Gears in a small servo turn on fixed pins, and the pins' ends are held in glass-filled nylon case parts. This piece stands between pin and plastic.
- Pin: hardened steel, 3.000 to 2.998 mm, reaching at least 2.85 mm past the face of the plastic boss (the datum). It must enter by hand when the case is closed.
- Boss: about 10.4 mm across, moulded, with its hole free to be sized.
- Gear: the end face of a gear runs 0.3 mm above the datum at the tightest, and must never rub on the plastic.
- Load: up to 280 N sideways from the pin when a wheel of the car hits a kerb; hardly any thrust.
- -10 to 60 °C, greased.
- Three in each servo, 60,000 a year.

A bare 3 mm pin over 2.4 mm of depth would press on the nylon with 280 / (3 × 2.4) = 39 MPa, and the hole would wear oval. A sleeve 7 mm across, with 2.1 mm of its length at full size above the end chamfer, brings that down to 280 / (7 × 2.1) = 19 MPa and leaves 1.7 mm of plastic round it in the boss.

The shank is 2.4 mm long, so the pin passes right through and is held over the full bore. Reamed to 3.01 mm, the bore lets the pin in by hand with hardly any play.

A flange 7.8 mm across and 0.3 mm thick sets the depth and gives the gear a metal face to run on.

It is turned from free-cutting brass C360, which suits 60,000 small pieces and runs well against steel. The shank is knurled to hold in the moulded hole, and its end is chamfered to start straight.

CAD program (build123d, mm):

```python
"""Pin seat."""

import math
from build123d import *

LEAD_IN = 0.3
SEAT_D = 7
SEAT_L = 2.4
SEAT_BORE = 3.01
SEAT_FLANGE_D = 7.8
SEAT_FLANGE_T = 0.3


def turned(outline, at=(0, 0)):
    """A body of revolution about an upright axis, from its (radius, z) outline."""
    with BuildPart(mode=Mode.PRIVATE) as body:
        with BuildSketch(Plane.XZ.offset(-at[1])):
            with BuildLine():
                Polyline([(at[0] + r, z) for r, z in outline], close=True)
            make_face()
        revolve(axis=Axis((*at, 0), (0, 0, 1)))
    return body.part


def edged(outline):
    """Breaks those corners of a (radius, z) outline that carry a chamfer as a third figure."""
    points = []
    for k, (r, z, *size) in enumerate(outline):
        if not size:
            points.append((r, z))
            continue
        for nr, nz, *_ in (outline[k - 1], outline[(k + 1) % len(outline)]):
            share = size[0] / math.hypot(nr - r, nz - z)
            points.append((r + (nr - r) * share, z + (nz - z) * share))
    return points


hole_d = SEAT_BORE
d = SEAT_D
length = SEAT_L
flange_d = SEAT_FLANGE_D
flange_t = SEAT_FLANGE_T

hole, shank, flange = hole_d / 2, d / 2, flange_d / 2
with BuildPart() as sleeve:
    add(turned(edged([(hole, -length), (shank, -length, LEAD_IN), (shank, 0), (flange, 0), (flange, flange_t), (hole, flange_t, LEAD_IN)])))

result = sleeve.part
```
